Four of these posts hold the two decks of a quadcopter apart, 1,200 a year in all.

- Gap between the decks: 22.0 mm, the same at all four.
- Lower deck 2.5 mm thick, upper deck 1.5 mm, both with 2.2 mm holes on the post's axis. M2 x 6 button head screws come in from outside at both ends.
- At the front pair a propeller tip passes 4.25 mm from the post's axis. Keep at least 2 mm of air.
- On the rear pair a soft sleeve bored 3.2 mm must grip by stretching about a tenth.

In a crash the upper deck can be pushed sideways with 57 N, shared by the four posts. The craft is weighed to the gram and lives outdoors.

The sleeve wants about 3.5 mm outside diameter, and that also leaves 2.5 mm to the propeller tip. Aluminium 6061-T6 bar comes in that size, so only the ends are worked: cut, faced, drilled and tapped from each end in a collet. Black anodising protects it outdoors.

Each end has 5.5 mm of M2 thread in a bore 7 mm deep. The screw enters 3.5 mm through the lower deck and 4.5 mm through the upper one, so it clamps before it runs out of thread. The wall round the thread is 0.75 mm.

A sideways share of 14.25 N, with both ends held, bends the threaded end by 14.25 x 11 = 157 N mm. At the chamfered face, 2.9 mm across, the modulus is 1.85 mm³, so that is about 85 MPa, well below the alloy's yield. A 0.3 mm chamfer on each outer edge helps the sleeve on.

The part in OpenSCAD (millimetres):

```openscad
// Standoff.

$fn = 96;
eps = 0.01;

M2 = 2;
STANDOFF_H = 22;
STANDOFF_D = 3.5;
STANDOFF_CHAMFER = 0.3;
STANDOFF_THREAD = 5.5;
STANDOFF_BORE = 7;
TAP_DRILL = 1.6;

module body() {
    r = STANDOFF_D / 2;
    c = STANDOFF_CHAMFER;
    rotate_extrude()
        polygon([
            [0, 0], [r - c, 0], [r, c],
            [r, STANDOFF_H - c], [r - c, STANDOFF_H], [0, STANDOFF_H]
        ]);
}

// Goes down from z = 0
module hole(d, depth) {
    translate([0, 0, -depth])
        cylinder(d = d, h = depth + eps);
}

module threaded_hole() {
    hole(M2, STANDOFF_THREAD);
    hole(TAP_DRILL, STANDOFF_BORE);
}

difference() {
    body();
    translate([0, 0, STANDOFF_H]) threaded_hole();
    rotate([180, 0, 0]) threaded_hole();
}
```
